Each fork of a pallet truck hides a lever that swings a load roller down to the floor. We need the pin on which that lever pivots.

From the fork's centre line, two welded ribs, each 12 mm thick, stand with their middles at 72 mm on either side and have reamed 20 mm holes. The lever between them has two dry bushes of 20 mm bore, covering 44 to 64 mm on each side. The fork's outer walls begin at 89 mm. Each has a window 30 mm wide in line with the pin, through which it is fitted.

The worst load is 25.5 kN across the pin, shared by both bushes, while the lever swings 58°. Floor dust gets in, and nobody will grease it. Quantity: 600 a year.

Dry bushes in floor dust call for a hard, ground surface, so I start from 20 mm hardened shaft steel, grind it down to f7, cut it to length and groove it. As sold, to h6, it measures at least 19.987 mm and could bind in the bushes. The diameter is 19.96 mm, which gives the bushes running clearance.

Half the load, 12.75 kN, passes from each bush to a rib whose middle is 18 mm farther out. That bends the pin with 230 N m, or 230 000 / 781 = 294 MPa. Plain S235 would yield.

A circlip groove beyond each rib keeps the pin in place and lets it come out through either window. The grooves stand 0.6 mm clear of the ribs because welding shifts them. At 164 mm long, the pin ends 7 mm short of each outer wall.

The part in build123d (millimetres):

```python
"""Pivot pin."""

import math
from build123d import *

CIRCLIP = {16: (15.2, 1, 3.7), 20: (19, 1.2, 4), 22: (21, 1.2, 4.2), 25: (23.9, 1.2, 4.4)}  # DIN 471: groove, thickness, lug
PLAY = 0.04  # f7, off a pin that runs in a bush
LEAD = 0.5  # lead-in chamfer
CLIP_GAP, WELD_GAP = 0.15, 0.6  # to the circlip groove, from a machined face and from a welded plate
PIN_END = 4  # a pin stands this far out of what it grips
RIB_X = 72
RIB_T = 12
PIVOT_GRIP = 2 * RIB_X + RIB_T


def outline(points, mode=Mode.ADD):
    """A polygon in the open sketch. A third number rounds that corner, or chamfers it if negative."""
    corners, spots = [], [Vector(*p[:2]) for p in points]
    for k, p in enumerate(points):
        here, size = spots[k], p[2] if len(p) > 2 else 0
        back, on = (spots[k - 1] - here).normalized(), (spots[(k + 1) % len(spots)] - here).normalized()
        half = math.radians(back.get_angle(on)) / 2
        run = size / math.tan(half) if size > 0 else -size
        crest = here + (back + on).normalized() * (size / math.sin(half) - size) if size > 0 else None
        corners.append((here + back * run, crest, here + on * run))
    edges = []
    for (start, crest, end), after in zip(corners, corners[1:] + corners[:1]):
        if crest is not None:
            edges.append(Edge.make_three_point_arc(start, crest, end))
        for a, b in ([(start, end)] if crest is None else []) + [(end, after[0])]:
            if (b - a).length > 1e-6:
                edges.append(Edge.make_line(a, b))
    add(Face(Wire(edges)), mode=mode)


def clip_groove(d, z, way=1, gap=CLIP_GAP):
    """Points of a shaft's half section at a circlip groove beyond the face at z, rising in z."""
    floor, t, _ = CIRCLIP[round(d)]
    a, b = sorted((z + way * gap, z + way * (gap + t + 0.1)))
    return [(d / 2, a), (floor / 2, a), (floor / 2, b), (d / 2, b)]


d = 20
grip = PIVOT_GRIP

r, end = (d - PLAY) / 2, grip / 2 + PIN_END
with BuildPart() as pin:
    with BuildSketch(Plane.XZ):
        outline([(0, -end), (r, -end, -LEAD), *clip_groove(2 * r, -grip / 2, -1, WELD_GAP), *clip_groove(2 * r, grip / 2, 1, WELD_GAP), (r, end, -LEAD), (0, end)])
    revolve(axis=Axis.Z)

result = pin.part
```
